A depth camera looks forward from a recess in the front of a robot's plastic tank, and it needs a cover that also holds it. The camera is 90 x 25 x 25 mm with rounded ends; its window, 84 x 22 mm, stands 2.6 mm proud. From the window's centre, M4 inserts sit in the tank 64 mm to each side, and the tank's lower edge is 33 mm below. The recess is open below and 43 mm deep, its roof is 21 mm above the window's centre, and its mouth is rounded by 10 mm. It is 98 mm wide. A flat metal plate, screwed to the camera's back, presses it forward on sealing tape round its window, and wants two fixing points within that width. The camera gives off 2 W. Expect splashes, knocks from trolleys and a visible place on the machine; 120 are made a year.

With 120 a year and a colour that customers see, this is sintered in PA12 and painted; no mould is needed. The face is a flat panel, 152 x 63 mm and 3 mm thick, which covers the recess and both inserts and ends 3 mm above the tank's edge.

The opening is 0.6 mm larger than the camera's window, so the camera centres itself and sits just behind the face. Two 7 mm bosses reach back 25 mm, as deep as the camera without its tape, so that the plate squeezes the tape, and take self-tapping screws for the plate. They stand 43 mm out and 13 mm down, in the corners that the camera's rounded ends leave free. There they clear the camera by 0.7 mm, and have 2.35 mm of wall round each screw's hole. Bosses of 8 mm would clear it by only 0.2 mm, which sintering and paint can use up. Straight beside a 90 mm camera, the 98 mm recess leaves only 4 mm at each end.

Eight 2 mm holes let the camera's heat out. The front edges have a 0.8 mm chamfer.

The model, in build123d:

```python
"""Bezel, drawn where it stands on the robot, which faces -x. The origin lies on the floor under the rear axle, and z is up.
The window's centre, on the panel's face, is at about (-541, 0, 705), and the panel leans back by 11.7 degrees."""

import math
from build123d import *

SIDES = (-1, 1)  # left, right
UP = (0, 0, 1)
LEFT = (0, -1, 0)
SLOT_Z = 345
FRONT_ARC = [(-585, SLOT_Z), (-547, 660), (-432, 1070)]  # the front face, x and z
COVER_WALL = 3
BEZEL_HALF, BEZEL_LOW, BEZEL_TOP, BEZEL_EYE_Z, BEZEL_SCREW_Y = 76, 674, 737, 704, 64
CAMERA, CAMERA_EYE = (90, 25, 25), (84, 22)
CAMERA_BOSS_AT = (50, -13)
BEZEL_BOSS_X = 43
CAMERA_BOSS_D = 7  # clears the camera's rounded ends by 0.7


def place(origin, out=UP, across=None):
    """A place whose z points out, and whose x points across."""
    return Plane(origin, x_dir=across, z_dir=out).location


def outline(points, radii=(), bow=None):
    """A flat shape with rounded corners; with bow, its first side is an arc through that point."""
    with BuildSketch() as shape:
        with BuildLine():
            if bow:
                ThreePointArc(points[0], bow, points[1])
                Polyline(*points[1:], points[0])
            else:
                Polyline(*points, close=True)
        make_face()
        for corner, radius in zip(points, radii):
            if radius:
                fillet(shape.vertices().sort_by_distance((*corner, 0))[0], radius)
    face = shape.sketch.face()
    return face if face.normal_at().Z > 0 else -face


def window(x0, x1, y0, y1, radius):
    return outline([(x0, y0), (x1, y0), (x1, y1), (x0, y1)], [radius] * 4)


def peg(spot, diameter, z0, z1):
    """A cylinder along the z of that place."""
    return (spot * Pos(0, 0, z0)) * Solid.make_cylinder(diameter / 2, z1 - z0)


FRONT_EDGE = Edge.make_three_point_arc(*[(x, 0, z) for x, z in FRONT_ARC])
FRONT_CENTRE, FRONT_R = FRONT_EDGE.arc_center, FRONT_EDGE.radius


def front(z, inset=0):
    """x and z of the front face at that height, or of a face so far behind it."""
    return FRONT_CENTRE.X - math.sqrt((FRONT_R - inset) ** 2 - (z - FRONT_CENTRE.Z) ** 2), z


def on_front(y, z):
    spot = Vector(front(z)[0], 0, z)
    return place(spot + Vector(0, y, 0), spot - FRONT_CENTRE, LEFT)


BEZEL_EYE = on_front(0, BEZEL_EYE_Z) * Pos(0, 0, COVER_WALL)
CAMERA_BOSSES, BEZEL_BOSSES = [[Pos(s * x, CAMERA_BOSS_AT[1]) for s in SIDES] for x in (CAMERA_BOSS_AT[0], BEZEL_BOSS_X)]


def camera_window(eye):
    with BuildPart() as opening:
        with BuildSketch(Plane(eye * Pos(0, 0, 1))):
            SlotOverall(CAMERA_EYE[0] + 0.6, CAMERA_EYE[1] + 0.6)
        extrude(amount=-COVER_WALL - 2)
    return opening.part


def camera_bosses(eye, spots=CAMERA_BOSSES):
    """For the screws of a camera's plate"""
    top = -COVER_WALL - CAMERA[2]
    return [eye * spot * unit(disc(CAMERA_BOSS_D, top, 1 - COVER_WALL), less=[disc(2.3, top, top + 10)]) for spot in spots]


def unit(*solids, less=()):
    """One piece from these solids, less the others."""
    with BuildPart() as piece:
        add(list(solids))
        if less:
            add(list(less), mode=Mode.SUBTRACT)
    return piece.part


def disc(diameter, z0, z1, x=0, y=0):
    return peg(Pos(x, y), diameter, z0, z1)


top, low = BEZEL_TOP - BEZEL_EYE_Z, BEZEL_LOW - BEZEL_EYE_Z
with BuildPart() as bezel:
    with BuildSketch(Plane(BEZEL_EYE)):
        add(window(-BEZEL_HALF, BEZEL_HALF, low, top, 3))
    extrude(amount=-COVER_WALL)
    chamfer(bezel.faces().sort_by(SortBy.AREA)[-2:].sort_by(Axis.X)[0].edges(), 0.8)
    add(camera_window(BEZEL_EYE), mode=Mode.SUBTRACT)
    add(camera_bosses(BEZEL_EYE, BEZEL_BOSSES))
    with BuildSketch(Plane(BEZEL_EYE)):
        with GridLocations(2 * BEZEL_SCREW_Y, 1, 2, 1):
            Circle(2.5)
        with GridLocations(24, 42, 4, 2):  # vents for the camera
            Circle(1)
    extrude(amount=-COVER_WALL, mode=Mode.SUBTRACT)

result = bezel.part
```
